A deck parts a benchtop vacuum oven's heated chamber from the mains controls below; points are x/y, in mm right of the centre plane and behind the cabinet's front face. It slides in from behind between sides 370 apart, through a gap 15 high over the rear wall, which ends 14 below the deck's top, from an upstand ending at y 18 to a rear panel at y 387, and 8 below its top it meets rivets at y 44, 202 and 360 and panel screws at x 0 and ±138. Two chamber brackets load it with 70 N each and take 3.5 mm screws at ±18/310 and ±42/310; it holds a cut-out (button 30/361, M4 screws 22.5 either side), terminal block (-120/170, -60/170), M4 earth studs (-160/290, -160/135, -25/190, -130/215) and tie mounts (-90/115, -40/260), with 14 mm grommets at -60/367 and -149.5/338 and 10 mm ones at 0/310 and 149.5/338; 500 a year.

The oven's earth wires meet on this sheet, so it has to stay bare. That decides for galvanised steel, 1 mm thick, laser cut and folded on a press brake. All four edges turn down 13.5 mm, which still passes the 15 mm gap and ends 0.5 mm above the rear wall's edge. Without them the brackets' 140 N, taken at mid-span, would bend a flat sheet by 140 x 370³ / (48 x 210,000 x 30.7) = 23 mm. The deck is 369 mm wide. The 0.5 mm of play on each side lets it slide in, and the rivets draw it up. Front and rear flanges are 338 mm long, and the rear one gives the rear panel's screws their 2.7 mm pilot holes. The holes under the brackets are 4.8 mm for 3.5 mm screws, so the chamber can settle in its place before they are tightened.

CAD program (CadQuery, mm):

```python
"""Deck. Its top face is z = 0. It parts the chamber's room from the controls, and slides in with play that the rivets take up"""

import cadquery as cq

SIDES = (-1, 1)
CLEAR = {3: 3.4, 3.5: 4.2, 4: 4.5, 6: 6.6}
PILOT = 2.7  # for tapping screws of 3.5
WIDTH = 372
DEPTH = 388
HALF = WIDTH / 2
SHEET = 1.0  # every bend's inside radius is one thickness
BEND = 2 * SHEET
INSIDE = HALF - SHEET
REAR_Y = DEPTH - SHEET
REAR_FLANGE = 16
LAP = 15
CONSOLE_Z = 161
UPSTAND_Y = LAP + 2
DECK_Y, DECK_Z, DECK_FLANGE, DECK_PLAY = UPSTAND_Y + 2, CONSOLE_Z, 13.5, 0.5
DECK_SCREW_Z = 153
DECK_SCREW_X = (-138, 0, 138)
RIVET_Y, RIVET_HOLE = (44, 202, 360), 3.4
ROOM_DEPTH = 305
WALL = 4
LIP_Y = -13
BACK_Y = LIP_Y + ROOM_DEPTH
BACK_OUT_Y = BACK_Y + WALL
PORT_X = 149.5
SPREADER_T = 1
FLAP_Y = BACK_OUT_Y + SPREADER_T
INNER_X = 30
OUTER_X = 60
BRACKET_SCREW_PITCH, BRACKET_SCREW_Y = 24, 13
DIAL_SCREW_PITCH = 45
RISER_Y = 338
BLOCK_AT = (-90, 170)
BLOCK_SCREW_PITCH = 60
EARTH_STUDS = [(-160, 290), (-160, 135), (-25, 190), (-130, 215)]  # for the cord, the panel, the chamber and the cabinet
GROMMET, GROMMETS = (14, 10), [(-OUTER_X, 367), (-PORT_X, RISER_Y)]  # hole and bore; for the wires and the vacuum line
SMALL_GROMMET, SMALL_GROMMETS = (10, 6.5), [(0, 310), (PORT_X, RISER_Y)]  # for the capillaries and the vent line
TIE_MOUNTS, TIE_HOLE = [(-90, 115), (-40, 260)], 4.8
SHAFT_HOLE = 10
LIMITER_AT = (30, 361)


def pair(pitch):
    return [(s * pitch / 2, 0) for s in SIDES]


def channel(width, length):
    """A sheet along Y with a flange bent down at either side. Its top face is z = 0."""
    outer = (
        cq.Workplane("XY", origin=(0, 0, -DECK_FLANGE))
        .box(width, length, DECK_FLANGE, centered=(True, True, False))
        .edges("|Y and >Z")
        .fillet(BEND)
    )
    inner = (
        cq.Workplane("XY", origin=(0, 0, -DECK_FLANGE))
        .box(width - 2 * SHEET, length, DECK_FLANGE - SHEET, centered=(True, True, False))
        .edges("|Y and >Z")
        .fillet(BEND - SHEET)
    )
    return outer.cut(inner)


BRACKET_SCREWS = [(s * INNER_X + x, FLAP_Y + BRACKET_SCREW_Y) for s in SIDES for x, _ in pair(BRACKET_SCREW_PITCH)]
BLOCK_SCREWS = [(BLOCK_AT[0] + x, BLOCK_AT[1]) for x, _ in pair(BLOCK_SCREW_PITCH)]
LIMITER_SCREWS = [(LIMITER_AT[0] + x, LIMITER_AT[1]) for x, _ in pair(DIAL_SCREW_PITCH)]

front, middle, side = DECK_Y, (DECK_Y + REAR_Y) / 2, INSIDE - DECK_PLAY
deck = (
    channel(2 * side, REAR_Y - front - 2 * BEND)
    .union(channel(REAR_Y - front, WIDTH - 2 * REAR_FLANGE - 2).rotate((0, 0, 0), (0, 0, 1), 90))
    .translate((0, middle, 0))
)

# rivets through both side flanges, screws through the rear one
deck = deck.cut(
    cq.Workplane("YZ")
    .pushPoints([(y, DECK_SCREW_Z - DECK_Z) for y in RIVET_Y])
    .circle(RIVET_HOLE / 2)
    .extrude(HALF, both=True)
)
deck = deck.cut(
    cq.Workplane("XZ", origin=(0, REAR_Y, 0))
    .pushPoints([(x, DECK_SCREW_Z - DECK_Z) for x in DECK_SCREW_X])
    .circle(PILOT / 2)
    .extrude(SHEET)
)

for points, d in ((BRACKET_SCREWS, 4.8), (BLOCK_SCREWS, PILOT), (EARTH_STUDS, 4), (TIE_MOUNTS, TIE_HOLE),
                  (LIMITER_SCREWS, CLEAR[4]), ([LIMITER_AT], SHAFT_HOLE), (GROMMETS, GROMMET[0]), (SMALL_GROMMETS, SMALL_GROMMET[0])):
    deck = deck.cut(cq.Workplane("XY").pushPoints(points).circle(d / 2).extrude(-SHEET))

result = deck
```
